Each of our 60 oil mist collectors a year gets a small tag for its machine number, one line of up to eight characters 3 mm high, marked later.

The tag sits on the flat, powder-coated front wall, 456 left of the cabinet's centre and 715 above the ground. A clear field of 60 x 40 is available there, beside a cover that fitters take off.

The wall is under suction from inside, so it must not be pierced for the tag. Nothing loads the tag except wiping: the hall's air carries cutting oil, and people clean this front with a rag and by hand. The number has to stay readable for the machine's life.

Since the wall can't be drilled, the tag is a plain plate with a flat back that is glued on. It measures 32 x 15 x 1 mm. Eight characters at a pitch of 3 mm take 24, which leaves 4 at each end.

I chose stainless steel 304 because it needs no coating. Marking can cut into the surface without opening it to rust, and oil and wiping don't harm it.

The blank is laser cut with 3 mm corner radii and then tumbled. Both are for the hand and the rag that pass over it, which would catch on a sharp corner or a burr. The plate has no holes, and its face is left blank for the number.

CAD program (FreeCAD, mm):

```python
"""Tag plate."""

import FreeCAD as App
import Part
from FreeCAD import Vector

TAG_W = 32
TAG_H = 15
t = 1
corner = 3

blank = Part.makeBox(TAG_W, TAG_H, t, Vector(-TAG_W / 2, -TAG_H / 2, 0))
upright = [
    e for e in blank.Edges
    if abs(e.Vertexes[0].Z - e.Vertexes[1].Z) > t / 2
]
result = blank.makeFillet(corner, upright)
Part.show(result)
```
